This conductor brings the current of a string of solar cells down from the last cell's front to a pad on the circuit board below, inside a sealed laminate. Take the panel's edge and the board's front face as datums. The cell begins 4.95 mm in from the edge and is 11.7 mm wide in the ribbon's direction; its underside is 0.55 mm above the board, and its front busbar, 2 mm wide, has its top at 0.78 mm. The pad is 3 mm square and centred 3 mm from the edge. A tape and film leave 0.2 mm free above the busbar. The current is 220 mA at most. The cell's edge and back have the opposite polarity, so contact there would short it. Yearly need: 50,000.

The main risk is a short against the cell's edge, so the ribbon makes its whole descent outside the cell. It drops 0.78 mm within a run of 0.5 mm. With the 0.25 mm bend at the top, it stays level until about 0.6 mm beyond the edge.

The foot is 1.4 mm long, bend included, and centred on the pad, which leaves 0.8 mm of pad at each end for solder and misplacement. The ribbon ends 2.3 mm inside the panel's edge, where the laminate can still seal it.

On the cell it laps 11 of the 11.7 mm, to collect current along nearly all of the busbar.

The stock is tinned copper flat wire, 1.5 x 0.1 mm. It fits on the 2 mm busbar and uses half the height above it. It is fed, stepped once and cut.

The part in CadQuery (millimetres):

```python
"""Minus ribbon. y = 0 is the panel's middle, and the edge by the pad is at y = -30; z = 0 is the board's front face."""

import cadquery as cq

EVA_T = 0.45
CELLS, CELL_PITCH = 4, 12.8  # in series: 4 x 0.5 V = 2 V
CELL_W = 11.7
CELL_T = 0.2
ELECTRODE_T = 0.03
LAND_Y = 27
RIBBON_W, RIBBON_T, RIBBON_R = 1.5, 0.1, 0.25
RIBBON_LAP, RIBBON_RAMP, RIBBON_FOOT = 11, 0.5, 1.4  # on a cell, in the step, on a pad
CELL_YS = [((CELLS - 1) / 2 - i) * CELL_PITCH for i in range(CELLS)]  # from plus to minus
CELL_Z = EVA_T + RIBBON_T
TAPE_Z = CELL_Z + CELL_T + ELECTRODE_T + RIBBON_T
ON_PAD = RIBBON_T / 2
OVER = TAPE_Z - RIBBON_T / 2
LAP_END = CELL_YS[0] + CELL_W / 2 - RIBBON_LAP
HEEL, TOE = LAND_Y - RIBBON_FOOT / 2, LAND_Y + RIBBON_FOOT / 2
MINUS_PATH = [(-TOE, ON_PAD), (-HEEL, ON_PAD), (RIBBON_RAMP - HEEL, OVER), (-LAP_END, OVER)]

path = cq.Wire.makePolygon([cq.Vector(0, y, z) for y, z in MINUS_PATH]).fillet(RIBBON_R)

result = (
    cq.Workplane(cq.Plane(origin=(0, *MINUS_PATH[0]), xDir=(1, 0, 0), normal=(0, 1, 0)))
    .rect(RIBBON_W, RIBBON_T)
    .sweep(path)
)
```
